Each leg of a bicycle's front fork ends in one of these, which holds the wheel's axle. Datum: the axle's centre, with "up" along the leg.
- The leg is a steel tube, 25 mm across with a 22 mm bore. It can't be tapered, and stops 75 mm above the axle. This part is welded to it.
- A 10 mm axle enters from below. It is clamped between a nut inside and a flanged nut outside, 21.8 mm across. The inner clamping face lies 2.5 mm inboard of the leg's axis.
- The wheel must not fall out if the nuts work loose.
- Load in the hardest braking: 600 N rearward and 550 N upward on each end.
- Outdoors, painted with the fork.
- 40,000 a year.

A flat plate has to become a 25 mm round tube within 75 mm, and the tube can't help. A forging does both in one piece, and S355 welds to the leg.

The plate is 5 mm thick, centred on the leg. Above it a cone grows from 14 to 25 mm, and ends in a 21.4 mm spigot that slips into the tube. A bevel at the spigot's root leaves a groove for the weld. Braking bends that joint by 600 N × 75 mm = 45 N m, or about 73 MPa in the tube.

After forging, the slot is milled 10.2 mm wide, with its closed end resting on the axle. A 22.5 mm spot face then gives the nut a flat seat. It cuts into two raised lips and leaves them standing 2 mm proud round the lower side, where they catch a slack nut's flange.

The model, in CadQuery:

```python
"""Fork end."""

import cadquery as cq

AXLE_SLOT = 10.2
BLADE_D = 25
BLADE_FROM = 75
END_T = 5
FORK_END = [(-13, -16, 6), (13, -16, 6), (13, 6, 12), (6, 26, 3), (-6, 26, 3), (-13, 6, 12)]
LIPS, LIP_H, NUT_SEAT = [(-12, -15, 5), (12, -15, 5), (12, -3, 2), (-12, -3, 2)], 2, 22.5  # they catch a slack axle nut (ISO 4210-2)
END_CONE = [(0, 14), (14, 15, 4), (BLADE_D, BLADE_FROM - 1.5), (21.4, BLADE_FROM + 0.3), (21.4, BLADE_FROM + 6, 2), (0, BLADE_FROM + 9)]
AXLE_D = 10


def outline(corners):
    """A face from corners (x, y) or (x, y, radius)."""
    points = [c[:2] for c in corners]
    face = cq.Sketch().polygon(points + points[:1])
    for x, y, *radius in corners:
        if radius:
            corner = cq.selectors.NearestToPointSelector((x, y, 0))
            face = face.vertices(corner).fillet(radius[0]).reset()
    return face


def turned(profile):
    face = outline([(d / 2, z, *radius) for d, z, *radius in profile])
    return cq.Workplane("XZ").placeSketch(face).revolve(360, (0, 0, 0), (0, 1, 0))


def forged(corners, up, down=None, edge=1.5, angle=5):
    """A slab with draft both ways from the parting at z = 0, and rounded edges."""
    face = outline(corners)
    upper, lower = [
        cq.Workplane("XY")
        .placeSketch(face)
        .extrude(height, taper=angle)
        .faces(">Z")
        .edges()
        .fillet(min(edge, 0.7 * height))
        for height in (up, down or up)
    ]
    return upper.union(lower.mirror("XY"))


def fork_end_forging():
    plate = forged(FORK_END, END_T / 2, edge=1)
    lips = forged(LIPS, END_T / 2 + LIP_H, 1, edge=0.8)
    return plate.union(lips).rotate((0, 0, 0), (1, 0, 0), 90).union(turned(END_CONE))


nut_seat = cq.Workplane("XZ").workplane(offset=END_T / 2).circle(NUT_SEAT / 2).extrude(END_T / 2 + LIP_H)
axle_slot = (
    cq.Workplane("XZ")
    .center(0, -10 - (AXLE_SLOT - AXLE_D) / 2)
    .slot2D(20 + AXLE_SLOT, AXLE_SLOT, 90)
    .extrude(END_T, both=True)
)

result = fork_end_forging().cut(nut_seat).cut(axle_slot)
```
